A truck's hand tiller turns 90° each way on this part, and its leads run down through it. Heights are from the top of the upper bearing.
- Bearings: bore 35 mm, corners relieved by 1 mm; the pair spans from 0 down to 80 mm.
- The tiller's steel foot lies 5 mm above, with a 36 mm bore 9 mm deep; it is joined for good.
- An angle sensor's hub, bore 25 mm, grips it between 85 and 118 mm below.
- Leads: one of 6 mm and one of 4 mm, each with a 10 mm plug.
- Load: 900 N downward with 420 N m of bending, from a person on the lowered tiller. It may also be pulled upward.
- It must go in from above, by hand.
- 150 a year.

Bending is worst at the top of the upper bearing. A 35 mm section with a 15 mm bore has 4,070 mm³, so 420 N m gives 103 MPa. S355 carries that and also welds well to the foot. The 4 mm lead is drawn through first; the bore then lets the other's 10 mm plug pass beside it.

It is turned and drilled from bar, with steps that let everything slide on from below. A 42 mm collar fills the 5 mm between bearing and foot and takes the downward load. Under it a 1 mm radius eases the stress and still clears the bearing's corner. The 34.98 mm journal slides through both bearings; a circlip groove just below the lower one stops upward pull. Then a 24.98 mm tail enters the sensor.

The head fits the foot's bore, and its top edge has a 4 mm bevel for the weld.

CAD program (FreeCAD, mm):

```python
"""Tiller spindle."""

import FreeCAD as App
import Part
from FreeCAD import Vector

PLAY = 0.05  # running and slip fits, off the shaft
FOOT_LOW = 797
FOOT_RECESS = 806
SPINDLE_D, SPINDLE_COLLAR, SPINDLE_HEAD, SPINDLE_BORE, SPINDLE_TAIL, SPINDLE_LOW, SPINDLE_FILLET = 35, 42, 36, 15, 25, 672, 1
SPINDLE_GROOVE, SPINDLE_CLIP_T = 33, 1.5  # DIN 471
CUP_LOW = 712
CUP_TOP = 792
SENSOR_RELIEF = 5


def turned(*points):
    """A profile (r, z) revolved about z; a third number chamfers that corner."""
    profile = []
    for before, here, after in zip(points[-1:] + points[:-1], points, points[1:] + points[:1]):
        p = Vector(here[0], 0, here[1])
        if len(here) > 2:
            for q in (before, after):
                profile.append(p + (Vector(q[0], 0, q[1]) - p).normalize() * here[2])
        else:
            profile.append(p)
    face = Part.Face(Part.makePolygon(profile + profile[:1]))
    return face.revolve(Vector(0, 0, 0), Vector(0, 0, 1), 360)


def ring(bore, d, low, top):
    return turned((bore / 2, low), (d / 2, low), (d / 2, top), (bore / 2, top))


def make_tiller_spindle():
    """Hollow for the tiller's cables. It is g6: it slides through both bearings, whose load turns with it, and its tail into the encoder.
    900 N on the lowered grips bend it with 100 MPa. The head is bevelled for its weld.
    Here z is the height above the floor; the top of the upper bearing lies at CUP_TOP, 792."""
    r, tail, head, collar, step = (SPINDLE_D - 0.02) / 2, (SPINDLE_TAIL - 0.02) / 2, (SPINDLE_HEAD - PLAY) / 2, SPINDLE_COLLAR / 2, CUP_LOW - SENSOR_RELIEF + 0.5
    spindle = turned((SPINDLE_BORE / 2, SPINDLE_LOW, 1), (tail, SPINDLE_LOW, 1), (tail, step), (r, step, 0.5), (r, CUP_TOP), (collar, CUP_TOP, 0.5), (collar, FOOT_LOW, 0.5),
                     (head, FOOT_LOW), (head, FOOT_RECESS, 4), (SPINDLE_BORE / 2, FOOT_RECESS, 3))
    corner = [e for e in spindle.Edges if isinstance(e.Curve, Part.Circle)
              and abs(e.Curve.Radius - r) < 1e-4 and abs(e.Curve.Center.z - CUP_TOP) < 1e-4]
    spindle = spindle.makeFillet(SPINDLE_FILLET, corner)
    return spindle.cut(ring(SPINDLE_GROOVE, SPINDLE_COLLAR, CUP_LOW - SPINDLE_CLIP_T - 0.1, CUP_LOW))


result = make_tiller_spindle()
Part.show(result)
```
